Under a floor robot, a rubber-finned roller 39.8 mm across and 160 mm long sweeps dirt into a hood, and this part frames the hood's mouth, keeps cords away from the roller and comes off by hand for clearing hair. With the floor as z = 0, the roller's axis at z = 19.9 and x along it, the roller runs from x = -78 to 82 with 0.6 mm of end play each way, the hood's lower edge is at z = 6 from x = -82 to 88, and it has pads 12 mm wide at x = -58 and 64, front and back, whose faces are 25.6 mm from the axis and whose upper ledges are at z = 18. A loose bearing at x = 85.6 to 91 must be kept from dropping below z = 6, a rubber blade 152 mm long needs a seat behind the roller, and the robot may push the front against a door bar with 46 N; 60,000 a year.

The guard works close to the floor and is snapped on and off, so it is one ABS moulding with its catches built in. The frame is 2.4 mm thick and stands 3.6 mm off the floor. Its front rises at about 28° up to z = 6, so that it rides up on low edges; a higher square edge stops it.

The mouth is 36 mm wide, against the 23 mm that the roller fills at that height. Four bars 2.4 mm wide and 34 mm apart run right across it. Teeth that reach only 3 mm in from the front don't keep cords away: they stand 3.6 mm off the floor, so a thinner cord slips under them to the fins. The bars' tops are 13.9 mm below the roller's axis and the fins reach 19.9 mm, so the roller's designer is asked for notches in the fins, 7 mm deep to clear the bars by 1 mm, and 6 mm wide to leave 0.9 mm on each side after 0.6 mm of end play and 0.3 mm of play in the guard. The blade's designer is asked for notches 3 mm wide and 3 mm deep in its upper edge; the blade then goes in from below. All the notches lie 17 and 51 mm to each side of x = 2, the middle of roller and blade, so the blade fits either way round. In one pass the fins miss the floor at their notches, 24 of 160 mm. The bars hold down a cord that lies across them, but the fins still touch the floor between them and can wind up a loose end or a slack loop, so the manual must tell the owner to pick up cords first. The rear edge slopes at 20° and seats the rubber blade. At one end the frame runs on to x = 91 and so keeps the bearing in. At its lower edge the mouth runs from x = -79.5 to 83.5. If it were only as long as the roller, 160 mm, the fins would rub on its ends with their 0.6 mm of end play; the 1.5 mm more at each end leaves 0.6 mm free after that play and the guard's own 0.3 mm. The frame starts at x = -83.5, which keeps it 3.1 mm wide beside the mouth.

Four arms, 8 mm wide and about 1.4 mm thick, hook over the hood's pads with small barbs. Alone they could slide along the pads, so four small stops on the frame, just outside the pads, hold the guard to 0.3 mm each way. Snapping on bends them by about 0.7 mm over 12 mm, roughly 1 % strain. The barbs' undersides slope at 45°, so a firm pull frees them. A push from the front bears on the pads near the arms' roots.

The part in CadQuery (millimetres):

```python
"""Roller guard. Snaps under the hood; its sloping nose rides up on edges of up to 6 mm, and four bars across the mouth hold cords down.

The floor is z = 0, the roller's axis lies at y = -14, and the front is toward -y.
"""

import math

import cadquery as cq

WALL = 2.4
DRAFT = 1.0
TALL_DRAFT = 0.6
ROLLER_Y = -14
HOOD_X = (-82, 88)
HOOD_LOW = 6
HOOD_R = 24
CATCH_X = (-58, 64)
CATCH_Z = 18
GUARD_MOUTH = 18
GUARD_SLOPE = 20
GUARD_NOSE = 32


def plate(w, h, r):
    return cq.Sketch().rect(w, h).vertices().fillet(r)


def side_prism(points, x0, x1):
    """A profile in y and z that runs from x0 to x1."""
    return cq.Workplane("YZ", origin=(x0, 0, 0)).polyline(points).close().extrude(x1 - x0)


CATCH_W, CATCH_T, BARB = 8, 1.4, 0.6
CATCH_FACE = HOOD_R + 1.7


def catch_window(x, way):
    """The steel that forms the underside of a barb: a ramp of 45 degrees, which lets go at a firm pull."""
    height = CATCH_Z + 2
    spread = 2 * height * math.tan(math.radians(TALL_DRAFT))
    ramp = [(-2, -1), (1, -1), (1, CATCH_Z - 1.1), (-2, CATCH_Z + 1.9)]
    return (
        cq.Workplane("XY", origin=(x, ROLLER_Y + way * (CATCH_FACE - 0.8), 0))
        .rect(CATCH_W + spread, 1.6 + spread)
        .extrude(height, taper=TALL_DRAFT)
        .intersect(side_prism([(ROLLER_Y + way * (CATCH_FACE + dy), z) for dy, z in ramp], x - CATCH_W, x + CATCH_W))
    )


x0, x1 = HOOD_X
guard = (
    cq.Workplane("XY", origin=((x0 + x1 + 1.5) / 2, ROLLER_Y, HOOD_LOW))
    .placeSketch(plate(x1 - x0 + 4.5, 56, 3))
    .extrude(-WALL, taper=20)
)

nose = [(26, HOOD_LOW), (29, HOOD_LOW), (GUARD_NOSE, HOOD_LOW + 1.4), (GUARD_NOSE, HOOD_LOW), (27.5, HOOD_LOW - WALL), (26, HOOD_LOW - WALL)]
guard = guard.union(side_prism([(ROLLER_Y - ahead, z) for ahead, z in nose], x0 + 4, x1 - 3))

# 1.5 longer than the roller at each end
mouth = (
    cq.Workplane("XY", origin=((x0 + x1 - 2) / 2, ROLLER_Y, HOOD_LOW - WALL))
    .placeSketch(plate(x1 - x0 - 7, 2 * GUARD_MOUTH, 3))
    .extrude(WALL, taper=-GUARD_SLOPE)
)
guard = guard.cut(mouth)

# Bars, which run in notches of the roller's fins; stops just outside the hood's pads
bars = (
    cq.Workplane("XY", origin=(0, ROLLER_Y, HOOD_LOW - WALL))
    .pushPoints([(x, 0) for x in (-49, -15, 19, 53)])
    .rect(2.4, 42)
    .extrude(WALL, taper=DRAFT)
)
stops = (
    cq.Workplane("XY", origin=(0, ROLLER_Y, HOOD_LOW))
    .pushPoints([(x, way * 25.8) for x in (CATCH_X[0] - 7.3, CATCH_X[1] + 7.3) for way in (-1, 1)])
    .rect(2, 2.4)
    .extrude(WALL, taper=10)
)
guard = guard.union(bars).union(stops)

hook = [(0, HOOD_LOW), (CATCH_T + 0.2, HOOD_LOW), (CATCH_T - 0.1, CATCH_Z + 3.4), (0.3, CATCH_Z + 3.4), (-BARB - 0.2, CATCH_Z + 1.1), (-BARB - 0.2, HOOD_LOW)]
for x in CATCH_X:
    sides = cq.Workplane("XY", origin=(x, ROLLER_Y, HOOD_LOW)).rect(CATCH_W, 80).extrude(30 - HOOD_LOW, taper=TALL_DRAFT)
    for way in (-1, 1):
        body = side_prism([(ROLLER_Y + way * (CATCH_FACE + dy), z) for dy, z in hook], x - CATCH_W, x + CATCH_W)
        guard = guard.union(body.intersect(sides)).cut(catch_window(x, way))

result = guard
```
